- Job: carry the left end of the front guide rod in a dispenser's gantry. The rod only bears weight; a second rod elsewhere does the steering.
- Datum: the single M3 screw that comes up through the base plate; z up from the base, y to the rear.
- Rod: 6 h6, running left to right, axis at y -3.5, z 42.5. Its other end is already fixed, so this support slides on from the left and has to accept the rod's position.
- The rod must be locked from above, where a key still reaches with the housing on.
- Room: from y -8.5 (the housing's rounded corner) to y 12 (a screw boss).
- Load: at most 8 N downward, the weight of the whole gantry.
- Number: 150 a year.

With 8 N at most, stiffness is no problem; what counts is that the post doesn't force the rod. So it has one M3 screw and no dowels. It slides onto the rod, settles, and is tightened last.

I mill it from 6061 as an upright plate, 6 thick, 16 wide and 49.5 high, with 3 mm radii at the top. The tapped hole in the foot is 7.5 deep.

The rod's hole is 6.02 and goes right through, with a small chamfer on each side to help it on. It lies 3.5 mm ahead of the foot screw, so 1.5 mm of wall remains in front of it, enough for this load. An M3 set screw comes down from the top through 4 mm of metal onto the rod.

The part in FreeCAD (millimetres):

```python
"""Left post."""

import math

import FreeCAD as App
import Part
from FreeCAD import Vector

DECK_Z = 14
FRONT_ROD_Y = -92.5
FRONT_ROD_Z = 56.5
ROD_D = 6
POST_T = 6
FRONT_POST_W = 16
FRONT_POST_Y = -89
FRONT_POST_TOP = 63.5
PITCH = {2: 0.4, 2.5: 0.45, 3: 0.5, 5: 0.5, 8: 1}  # M5 and M8 are fine threads
UP = Vector(0, 0, 1)
DOWN = Vector(0, 0, -1)
LEFT = Vector(-1, 0, 0)
RIGHT = Vector(1, 0, 0)


def hole(part, start, into, d, depth, lead_in=0.0, point=False):
    part = part.cut(Part.makeCylinder(d / 2, depth, start, into))
    if lead_in:
        part = part.cut(Part.makeCone(d / 2 + lead_in, d / 2, lead_in, start, into))
    if point:
        height = d / 2 * math.tan(math.radians(20))
        part = part.cut(Part.makeCone(d / 2, 0, height, start + into * depth, into))
    return part


def tapped(part, start, into, d, depth):
    """A blind thread, with the tap drill three pitches deeper."""
    part = hole(part, start, into, d, depth)
    return hole(part, start, into, d - PITCH[d], depth + 3 * PITCH[d], point=True)


def post(wide, high, screws):
    plate = Part.makeBox(POST_T, wide, high, Vector(-POST_T / 2, -wide / 2, 0))
    corners = [
        e for e in plate.Edges
        if abs(e.CenterOfMass.z - high) < 1e-6 and abs(abs(e.CenterOfMass.y) - wide / 2) < 1e-6
    ]
    plate = plate.makeFillet(3, corners)
    for y in screws:
        plate = tapped(plate, Vector(0, y, 0), UP, 3, 7.5)
    return plate


def rod_hole(part, y, z, depth):
    """The rod comes into a blind seat from the left, and into an open one from the right."""
    part = hole(part, Vector(-POST_T / 2, y, z), RIGHT, ROD_D + 0.02, depth, 0.3)
    if depth == POST_T:
        part = hole(part, Vector(POST_T / 2, y, z), LEFT, ROD_D + 0.02, 1, 0.3)
    return part


depth = POST_T

y, z, top = FRONT_ROD_Y - FRONT_POST_Y, FRONT_ROD_Z - DECK_Z, FRONT_POST_TOP - DECK_Z
front = post(FRONT_POST_W, top, (0,))
front = rod_hole(front, y, z, depth)
front = hole(front, Vector(0, y, top), DOWN, 3, top - z)

result = front
Part.show(result)
```
